The larger of two sprockets in the head of a dough mixer drives the kneading spiral.

- Input 46.7 rpm; the spiral's sprocket has 15 teeth and should turn at 95 to 105 rpm.
- Chain 10B-1: pitch 15.875, roller 10.16, inner width 9.65, link plates 14.6 high.
- It mounts on a keyed hub with a 43 mm spigot and a 76 mm flange, which has four M8 threads on a 62 mm circle.
- Torque: 213 N m.
- The head's side walls stand 96 mm from the axis. The wheel is lowered in through an opening 176 mm wide.
- The chain is greased; the head is closed against flour.

We need 1,000 a year.

The speed range allows 31 to 33 teeth. With 33 the tips would measure 174 mm, almost the full 176 mm of the opening. I take 32: the spiral turns at 99.6 rpm, the tips are 169 mm across, and the chain's outer edge at 88.3 mm clears the side walls by 7.7 mm.

As the hub is separate, the wheel can be a flat plate of one thickness, 9.1 mm, to run inside the chain's 9.65 mm. It is laser-cut from C45, faced, and the rim relieved on both sides to lead the links in. The teeth and bore are then milled, because a laser edge is too rough for rollers at 2.6 kN. Each tooth meets the chain less than half as often as on the 15-tooth sprocket, so I leave it unhardened, and it stays flat.

The 43.04 mm bore centres it on the spigot. Four 9 mm holes take the M8 screws, each of which has to hold 213 / 0.031 / 4 = 1.7 kN. The surface is blackened.

The model, in FreeCAD:

```python
"""Head wheel."""

from math import acos, atan2, cos, degrees, hypot, pi, radians, sin, sqrt, tan

import FreeCAD as App
import Part
from FreeCAD import Vector

HEAD_TEETH = 32
CHAIN = 15.875
ROLLER = 10.16
SEAT = 5.15
SEAT_ANGLE = 135
TOOTH_W = 9.1
RELIEF = 2
HUB_D = 43
WHEEL_PCD = 62


def polar(r, angle):
    return r * cos(radians(angle)), r * sin(radians(angle))


def pitch_r(count):
    return CHAIN / 2 / sin(pi / count)


def tip_d(count):
    return round(CHAIN / tan(pi / count) + 8)


def flank_r(count):
    return 0.12 * ROLLER * (count + 2)


def tooth(count):
    """Corners of one tooth gap and tooth to ISO 606: seat, flank, tip, flank."""
    tip, flank, opening = tip_d(count) / 2, flank_r(count), SEAT_ANGLE - 90 / count
    # radius and angle of the seat's end and of the flank's centre
    seat, centre = (
        (hypot(pitch_r(count) + u, v), degrees(atan2(v, pitch_r(count) + u)))
        for u, v in (polar(r, 180 - opening / 2) for r in (SEAT, SEAT + flank))
    )
    reach = degrees(acos((tip**2 + centre[0] ** 2 - flank**2) / (2 * tip * centre[0])))
    top = (tip, centre[1] - reach)
    other = [(r, -angle) for r, angle in (top, seat)]
    return [other[1], seat, top, *[(r, angle + 360 / count) for r, angle in other]]


def radius_arc(start, end, radius):
    """The shorter arc in XY, bulging left of its travel for a positive radius."""
    chord = end - start
    sag = radius - radius * sqrt(1 - (chord.Length / 2 / radius) ** 2)
    left = Vector(-chord.y, chord.x, 0).normalize()
    return Part.Arc(start, (start + end) * 0.5 + left * sag, end).toShape()


def teeth(count):
    """A toothed plate, relieved on both sides to lead the link plates in."""
    corners, tip, half = tooth(count), tip_d(count) / 2, TOOTH_W / 2
    radii = (SEAT, -flank_r(count), -tip, -flank_r(count))

    outline = []
    start = Vector(*polar(*corners[0]), -half)
    for k in range(count):
        for (r, angle), radius in zip(corners[1:], radii):
            end = Vector(*polar(r, angle + 360 * k / count), -half)
            outline.append(radius_arc(start, end, radius))
            start = end
    plate = Part.Face(Part.Wire(outline)).extrude(Vector(0, 0, TOOTH_W))

    profile = Part.makePolygon([
        Vector(tip - 10, 0, half + RELIEF),
        Vector(tip + 2.5, 0, half - 1.5 * RELIEF),
        Vector(tip + 2.5, 0, half + RELIEF),
        Vector(tip - 10, 0, half + RELIEF),
    ])
    relief = Part.Face(profile).revolve(Vector(0, 0, 0), Vector(0, 0, 1), 360)
    return plate.cut(relief).cut(relief.mirror(Vector(0, 0, 0), Vector(0, 0, 1)))


holes = [Part.makeCylinder((HUB_D + 0.04) / 2, TOOTH_W + 2, Vector(0, 0, -TOOTH_W / 2 - 1))]
for angle in (45, 135, 225, 315):
    centre = Vector(*polar(WHEEL_PCD / 2, angle), -TOOTH_W / 2 - 1)
    holes.append(Part.makeCylinder(9 / 2, TOOTH_W + 2, centre))

result = teeth(HEAD_TEETH).cut(holes)
Part.show(result)
```
